- A beam across a valve skid, over its drip tray, that supports four product lines between their end supports.
- Datum: floor under the skid's middle, x across, y along, z up.
- It rests on two upright legs of 30 mm square tube with 3 mm walls at x = ±760, y = -290. Their tops are cut at 45 degrees, rising from z = 560 inside to 590 outside.
- Four round posts, 25 mm across, stand on it at x = ±150 and ±450, with their feet at z = 590. Each brings 362 N if all the skid's posts share the load evenly.
- The lines above are 104 x 2 mm tube, also held at y = -915 and y = 445.
- Room: valve clamps leave y = -324 to -242 free; the tray's rim reaches up to z = 511.
- Wet with drips and splashes; tube ends must be closed.
- 40 skids a year, one each.

Four posts need a footing where only 82 mm is free between two rows of clamps.

- **Section:** 30 x 30 x 3 square tube in 304. At y = -290 it leaves 19 mm to the clamps on one side and 33 mm on the other, and the 25 mm posts stay within its width. They reach 1.5 mm past the flat on each side, where the weld fills the gap.
- **Ends:** sawn at 45 degrees, 1550 mm long on top and 1490 mm underneath. They meet the legs' mitres, so no tube end stays open and no caps are needed.
- **Strength:** with the full share on it, the midspan moment is 724 N x 760 mm - 362 N x 600 mm = 0.33 kN m. Over about 2480 mm³ that is 134 MPa, below the roughly 200 MPa at which 304 yields. The 104 mm lines are far stiffer than this tube and are held on both sides of it, so they take part of the load and the real stress is lower.
- **Finish:** bead-blasted and passivated.

The model, in build123d:

```python
"""Bridge, drawn about its own middle, which stands at x = 0, y = -290, z = 575 on the skid; the long side, here toward -y, is its top."""

from build123d import *

LIGHT_TUBE, LIGHT_WALL = 30, 3
BRIDGE_X = 760


def section(*corners, plane=Plane.XZ):
    """A closed outline; a corner with a third number is reached by an arc of that radius."""
    with BuildSketch(plane) as sketch:
        with BuildLine():
            for start, end in zip(corners, corners[1:] + corners[:1]):
                if len(end) == 3:
                    RadiusArc(start[:2], end[:2], end[2])
                else:
                    Line(start[:2], end)
        make_face()
    return sketch.sketch


def square_tube(side, wall, plane=Plane.XY):
    with BuildSketch(plane) as sketch:
        RectangleRounded(side, side, wall + 1)
        RectangleRounded(side - 2 * wall, side - 2 * wall, 1, mode=Mode.SUBTRACT)
    return sketch.sketch


length = 2 * BRIDGE_X + LIGHT_TUBE
side = LIGHT_TUBE
wall = LIGHT_WALL

with BuildPart() as rail:
    extrude(square_tube(side, wall, Plane.YZ), length / 2, both=True)
    long, short = length / 2, length / 2 - side
    mitres = section((-long, -side / 2), (long, -side / 2), (short, side / 2), (-short, side / 2), plane=Plane.XY)
    extrude(mitres, side, both=True, mode=Mode.INTERSECT)

result = rail.part
```
